- Roof over the forward cameras of a robotic mower; it keeps rain and high sun off them. Datum: ground under the rear axle, x aft, z up, mm.
- Two lenses, 14 across, at x −421.5, y ±30, z 214, look forward. Keep their view free to 60 degrees above level.
- Behind them a plate reaches y ±52 and z 227.
- A black front cover, about 120 wide, is bonded under the hood. Its rear edge slopes from x −387 at z 218 to x −377 at z 189.
- It stands on the mower's roof in a recess 1 deep. The roof's centre line passes (−353, 213), (−328, 227), (−300, 242), (−279, 249).
- Fixing points in the roof: (−347, ±28, 210) and (−326, 0, 222), reached from below with 4.2 screws. Each is the floor of a round pocket 9.6 across.
- Full sun, hose, knocks from branches. 50,000 a year.

This piece sits in the sun all season, so it is ASA, which keeps its colour and toughness outdoors. It is injection moulded with a 2.5 mm wall, which is 2.3 at the upright sides.

The top is an arch, 248 mm high in the middle and falling to 221 at the eaves, so water runs off to the sides. It clears the camera plate and is 134 mm wide, enough to cover the bonded front.

Over each lens the hood reaches about 15 mm further forward. Its front edge rises forward at 42 degrees, so the lenses see past it up to 60 degrees. A level edge would either cut the view or give no shelter. Sun that stands ahead and lower than about 60 degrees still reaches the lenses.

Toward the rear the sides draw in and the top runs into the rising roof, which leaves no step for branches to catch. The lower edge follows the roof inside the recess with 0.2 mm of room, and so the joint is hidden.

Three bosses take the screws from below. No screw shows, and no hole lets rain in from above.

CAD program (build123d, mm):

```python
"""Hood."""

import math
from bisect import bisect
from functools import cache
from build123d import *

THIN_WALL = 2.5
BOSS_DRAFT = 0.6
COVE = THIN_WALL / 2
LARGE, MEDIUM, SMALL = 4.2, 3.5, 2.9  # thread-forming screws
PILOT = {LARGE: 3.3, MEDIUM: 2.8, SMALL: 2.3}
BOSS = {LARGE: 8.6, MEDIUM: 7.2, SMALL: 6.2}
ROOF = [  # x and z on the centre line, sweep of the row, half width and z at the shoulder crease
    (-464, 162, 26, 170, 148), (-452, 174.5, 26, 170, 162), (-439, 187, 24, 170, 173), (-431, 190, 23, 170, 177), (-417, 194, 20, 172, 180),
    (-380, 204, 14, 180, 183.5), (-353, 213, 9, 183, 186), (-328, 227, 5, 186, 188.5), (-300, 242, 2, 189, 191), (-279, 249, 0, 190, 193.5),
    (-258, 253, 0, 192, 196), (-218, 259, 0, 195, 201), (-177, 263, 0, 197, 206.5), (-136, 265, 0, 198, 211.5), (-104, 266.5, 0, 203, 215),
    (-72, 268, 0, 204, 231.5), (-40, 269, 0, 204, 245), (0, 268, 0, 203, 250), (32, 264.5, 0, 204, 246), (64, 259, 0, 204, 235),
    (90, 253.5, 0, 204, 225), (115, 247, 0, 204, 217), (140, 239, 0, 204, 212), (170, 228, 0, 204, 204)]
HOOD_TOP, EAVE_Z, EAVE_Y = 248, 221, 66
HOOD_Z = (190, 250)
HOOD = ([(-441, 30, 40), (-421, 67, 25), (-350, 67, 25), (-236, 36, 8)], [(-439, 29, 40), (-419, 66, 25), (-372, 66, 25), (-319, 14, 8)])
HOOD_RIM = [(-445, 252, 0), (-409, 219.5, 22), (-387, 218.3, 5), (-374, 183, 0)]
HOOD_SUNK = 1
HOOD_SCREWS = [(-347, -28, 210), (-347, 28, 210), (-326, 0, 222)]
VISOR_BACK = -387.5


def tan(degrees):
    return math.tan(math.radians(degrees))


def symmetric(half):
    """The whole outline from its +y half, which runs from front to rear."""
    return [(x, -y, *r) for x, y, *r in half] + [c for c in half[::-1] if c[1]]


def grown(points, by):
    """The corners of an outline whose sides are moved outward."""
    out = []
    for a, b, c in zip(points[-1:] + points[:-1], points, points[1:] + points[:1]):
        u, v = (Vector(q[1] - p[1], p[0] - q[0]).normalized() for p, q in ((a, b), (b, c)))
        shift = (u + v) * (by / (1 + u.dot(v)))
        radius = b[2] if len(b) > 2 else 0
        out.append((b[0] + shift.X, b[1] + shift.Y, radius and max(radius + math.copysign(1, u.cross(v).Z) * by, 0.3)))
    return out


def outline(corners, z=0, grow=0, plane=Plane.XY):
    """A sketch of straight sides and rounded corners."""
    corners = grown(corners, grow)
    points, bends = [Vector(x, y, z) for x, y, _ in corners], []
    for k, (here, (_, _, radius)) in enumerate(zip(points, corners)):
        u, v = (points[k - 1] - here).normalized(), (points[(k + 1) % len(points)] - here).normalized()
        half = math.radians(u.get_angle(v)) / 2
        reach = radius / math.tan(half)
        bends.append((here + u * reach, here + (u + v).normalized() * (radius / math.sin(half) - radius), here + v * reach) if radius else (here,))
    edges = []
    for bend, after in zip(bends, bends[1:] + bends[:1]):
        if len(bend) > 1:
            edges.append(Edge.make_three_point_arc(*bend))
        edges.append(Edge.make_line(bend[-1], after[0]))
    return plane * Face(Wire(edges))


def drafted(corners, z0, z1, draft=0, grow=0, plane=Plane.XY):
    if draft < 0:
        z0, z1, draft, grow = z1, z0, -draft, grow - abs(z1 - z0) * tan(draft)
    sketch, way = outline(corners, z0, grow, plane), plane.z_dir * (z1 - z0)
    sketch = sketch if sketch.normal_at().dot(way) > 0 else -sketch
    return Solid.extrude_taper(sketch, way, draft) if draft else Solid.extrude(sketch, way)


def pad(corners, z0, z1, draft=0, grow=0, mode=Mode.ADD, plane=Plane.XY):
    """An extrusion from z0 to z1 that narrows by its draft on the way."""
    return add(drafted(corners, z0, z1, draft, grow, plane), mode=mode)


def across(corners, half=300, grow=0, mode=Mode.ADD):
    """A side profile of (x, z, radius), extruded across the mower."""
    return pad(corners, -half, half, 0, grow, mode, Plane.XZ)


def turned(profile, places=((0, 0),), mode=Mode.ADD, plane=Plane.XY):
    """A revolved profile at each place."""
    solid = Solid.revolve(outline(profile, plane=Plane.XZ), 360, Axis.Z)
    return add([plane * Pos(*place) * solid for place in places], mode=mode)


def pins(places, z0, z1, d, draft=0, mode=Mode.ADD, plane=Plane.XY):
    """Round posts or holes, d across at z0, that narrow by their draft toward z1."""
    return turned([(0, z0), (d / 2, z0), (d / 2 - abs(z1 - z0) * tan(draft), z1), (0, z1)], places, mode, plane)


def bosses(places, mouth, root, size, mode=Mode.ADD, plane=Plane.XY):
    return pins(places, mouth, root, BOSS[size], -BOSS_DRAFT, mode, plane)


def pilots(places, mouth, floor, size, plane=Plane.XY, mode=Mode.SUBTRACT):
    """Cored holes for thread-forming screws, with a lead-in."""
    r, lead = PILOT[size] / 2, math.copysign(0.5, floor - mouth)
    return turned([(0, mouth - lead), (r + 0.8, mouth - lead), (r, mouth + lead), (r - abs(floor - mouth) * tan(0.55), floor), (0, floor)], places, mode, plane)


def creases(body):
    """The edges at which the faces of a body meet at an angle."""
    normals = {}
    for face in body.faces():
        for edge in face.edges():
            normals.setdefault(edge, []).append(face.normal_at(edge @ 0.5))
    return ShapeList(edge for edge, ways in normals.items() if ways[0].get_angle(ways[-1]) > 20)


def faired(rows, x):
    """The row at x, on curves that pass through the given rows and never overshoot them."""
    k = min(max(bisect([r[0] for r in rows], x) - 1, 0), len(rows) - 2)
    rate = lambda i: [(v - u) / (rows[i + 1][0] - rows[i][0]) for u, v in zip(rows[i], rows[i + 1])]
    slope = lambda i: [2 * p * q / (p + q) if p * q > 0 else 0 for p, q in zip(rate(max(i - 1, 0)), rate(min(i, len(rows) - 2)))]
    h = rows[k + 1][0] - rows[k][0]
    t = (x - rows[k][0]) / h
    return [(1 + 2 * t) * (1 - t) ** 2 * a + t * (1 - t) ** 2 * h * p + t * t * (3 - 2 * t) * b + t * t * (t - 1) * h * q for a, b, p, q in zip(rows[k], rows[k + 1], slope(k), slope(k + 1))]


def roof_point(x, t):
    """The roof on the row at x; t runs from 0 on the centre line to 1 on the shoulder crease."""
    _, crown, sweep, half, crease = faired(ROOF, x)
    return Vector(x + sweep * abs(t) ** 3, half * t, crown - (crown - crease) * (0.3 * t**2 + 0.7 * abs(t) ** 4.5))


@cache
def roof(inset=0):
    """All that lies under the roof."""
    def point(x, t):
        normal = (roof_point(x + 2, t) - roof_point(x - 2, t)).cross(roof_point(x, t + 0.01) - roof_point(x, t - 0.01)).normalized()
        return roof_point(x, t) - normal * inset
    stations = [*range(ROOF[0][0], -420, 4), *range(-420, ROOF[-1][0], 8)]
    skin = Face.make_surface_from_array_of_points([[point(x, 1.1 * math.sin(k / 10) / math.sin(1.2)) for k in range(-12, 13)] for x in stations], tol=0.05, min_deg=3)
    return Solid.extrude(skin, (0, 0, -190))


def hood_arch(inset=0, rise=0):
    """All that lies under the hood's arched top; it may rise toward the rear for draft."""
    def section(x, lift):
        points = []
        for k in range(-8, 9):
            t = 1.15 * k / 8
            normal = Vector(0, (HOOD_TOP - EAVE_Z) * 2.6 * math.copysign(abs(t) ** 1.6, t) / EAVE_Y, 1).normalized()
            points.append(Vector(x, EAVE_Y * t, HOOD_TOP + lift - (HOOD_TOP - EAVE_Z) * abs(t) ** 2.6) - normal * inset)
        feet = [Vector(x, p.Y, 170) for p in (points[-1], points[0])]
        return Wire([Edge.make_spline(points), *(Edge.make_line(a, b) for a, b in zip([points[-1], *feet], [*feet, points[0]]))])
    return Solid.make_loft([section(x, (x - VISOR_BACK) * tan(rise)) for x in (-450, -220)], True)


def hood_body(inset=0):
    with BuildPart() as body:
        loft([outline(symmetric(half), z - 0.6 * inset, -0.9 * inset) for half, z in zip(HOOD, HOOD_Z)], ruled=True)
        add(hood_arch(inset), mode=Mode.INTERSECT)
    return body.part


def before_hood(lift=0):
    """The side profile of what lies under the eaves."""
    return grown([(-470, 150, 0), (HOOD_RIM[-1][0], 150, 0), *HOOD_RIM[::-1], (-470, HOOD_RIM[0][1], 0)], lift)


@cache
def make_hood():
    with BuildPart() as hood:
        add(hood_body())
        with BuildPart(mode=Mode.SUBTRACT) as room:
            add(hood_body(THIN_WALL))
            fillet(creases(room.part).filter_by_position(Axis.Z, HOOD_Z[0], HOOD_TOP), COVE)
        across(before_hood(), mode=Mode.SUBTRACT)
        add(roof(HOOD_SUNK).moved(Pos(0, 0, 0.2)), mode=Mode.SUBTRACT)
        with BuildPart():
            bosses(HOOD_SCREWS, 0, 40, LARGE)
            add(hood_arch(THIN_WALL / 2), mode=Mode.INTERSECT)
        for x, y, z in HOOD_SCREWS:
            pilots([(x, y)], z, HOOD_TOP - 6, LARGE)
    return hood.part


result = make_hood()
```
